A thin steel strip seals the open side of a linear slide and is held at each end of the frame. This part holds one end.
- Strip: 36 mm wide, 0.1 mm thick, under 30 N of pull. It ends 8 mm beyond the frame's end and has slots for two screws.
- It lies on an end block's flat face, 52 mm wide, which runs from the frame's end to 11 mm beyond it.
- The block has two M3 threads, 4.25 mm beyond the frame's end and 13.5 mm each side of the centreline.
- The moving table can come within 2 mm of the frame's end in a crash, so nothing may reach back past that end.
- Height available over the strip: 12 mm.
- Dry dust and chips.
- Quantity: 600 a year.

The grip needed is small. Even at 500 N a screw and a friction of 0.1, the strip's two faces hold 1,000 x 0.1 x 2 = 200 N against 30.

So a plain piece of flat bar will do, sawn to 52 mm, drilled and countersunk, with no special tooling. Its section of 8.5 x 4.5 mm is no stock size, so it is milled from 10 x 5 bar. I use 6061. It is 8.5 mm wide, which starts flush with the frame's end and covers the strip's cut edge by 0.5 mm. The screw holes lie on its middle line, and their 6.8 mm countersinks leave 0.85 mm of metal on each side.

The bar is 4.5 mm thick. The countersinks are 1.7 mm deep, so 2.8 mm remains under them, and the bar stays stiff over the 27 mm between the screws where the strip has to be pressed flat. Sunk heads leave no edges for chips to collect on.

The part in build123d (millimetres):

```python
"""Strip clamp, drawn upside down: it bears on the strip at Z = 0, and its countersunk face is at Z = -4.5. X runs outward from the frame's end."""

from build123d import *

CLEAR = {2.5: 2.9, 3: 3.4, 4: 4.5}
SINK_D = 6.8  # countersink for ISO 10642 M3
CLAMP_L, CLAMP_W, CLAMP_T = 8.5, 52, 4.5
CLAMP_SCREWS = [(CLAMP_L / 2, s * 13.5) for s in (-1, 1)]
DOWN = (Align.CENTER, Align.CENTER, Align.MAX)


def facing(point, way):
    """A place whose Z points along way."""
    return Plane(origin=point, z_dir=way).location


def on_flat(z, spots, way=1):
    return [facing((x, y, z), (0, 0, way)) for x, y in spots]


def holes(places, d, depth):
    with Locations(*places):
        Cylinder(d / 2, depth, align=DOWN, mode=Mode.SUBTRACT)


def countersunk(places, depth):
    holes(places, CLEAR[3], depth)
    with Locations(*places):
        Cone(CLEAR[3] / 2, SINK_D / 2, (SINK_D - CLEAR[3]) / 2, align=DOWN, mode=Mode.SUBTRACT)


def outline(points, mode=Mode.ADD):
    area = sum(a[0] * b[1] - b[0] * a[1] for a, b in zip(points, points[1:] + points[:1]))
    Polygon(*(points if area > 0 else points[::-1]), align=None, mode=mode)


def span(u0, u1, v0, v1, mode=Mode.ADD):
    outline([(u0, v0), (u1, v0), (u1, v1), (u0, v1)], mode)


with BuildPart() as clamp:
    with BuildSketch():
        span(0, CLAMP_L, -CLAMP_W / 2, CLAMP_W / 2)
    extrude(amount=-CLAMP_T)
    countersunk(on_flat(-CLAMP_T, CLAMP_SCREWS, -1), CLAMP_T)

result = clamp.part
```
